A slow cooker's lid is a toughened glass dome, and its edge chips if it knocks against the stoneware pot. This part guards the edge all round.

- Glass edge: 107.3 mm outside radius, 6 mm high, with corners rounded to 1 mm. The level face is 2.3 mm wide above and 1.3 mm below.
- The lid rests through this part on a flat ledge in the pot. The recess round it has a radius of 110 mm, and the lid must drop in without care.
- Glass and part heat up at different rates; the part mustn't squeeze the glass radially.
- It meets steam, food acids and dishwashing, and is in plain view.
- It has to stay on for the life of the lid.
- Yearly need: 500,000.

Thin metal can be closed over glass without glue, so the rim is a channel of 304 stainless, 0.4 mm thick, which resists steam and acids. A strip about 10 mm wide is rolled, welded into a hoop and polished, then rolled shut over the edge.

Its lips grip the glass above and below, each with a flat only 1.2 mm wide. Narrow lips turn inward with little wrinkling and hide little of the view. The channel's corners follow the glass's 1 mm radius. Its wall stands 0.3 mm clear of the glass, so the hoop never squeezes it.

The outside radius comes to 108 mm. This leaves 2 mm of play in the pot's recess, and the lower lip stays on the ledge wherever the lid slides.

The part in CadQuery (millimetres):

```python
"""Lid rim."""

import cadquery as cq

LID_R = 108
LID_RIM_T = 0.4
LID_RIM_LIP = 1.2
GLASS_EDGE_H = 6
GLASS_EDGE_R = 1

LID_RIM_IN = LID_R - LID_RIM_T

half, lip = GLASS_EDGE_H / 2, LID_RIM_IN - GLASS_EDGE_R - LID_RIM_LIP
bend = LID_RIM_IN - GLASS_EDGE_R
outer_r = GLASS_EDGE_R + LID_RIM_T

rim = (
    cq.Workplane("XZ")
    # the channel around the glass edge
    .moveTo(lip, -half)
    .lineTo(bend, -half)
    .tangentArcPoint((GLASS_EDGE_R, GLASS_EDGE_R))
    .lineTo(LID_RIM_IN, half - GLASS_EDGE_R)
    .tangentArcPoint((-GLASS_EDGE_R, GLASS_EDGE_R))
    .lineTo(lip, half)
    # back along the outside of the sheet
    .lineTo(lip, half + LID_RIM_T)
    .lineTo(bend, half + LID_RIM_T)
    .tangentArcPoint((outer_r, -outer_r))
    .lineTo(LID_R, -half + GLASS_EDGE_R)
    .tangentArcPoint((-outer_r, -outer_r))
    .lineTo(lip, -half - LID_RIM_T)
    .close()
    .revolve(360, (0, 0, 0), (0, 1, 0))
)

result = rim
```
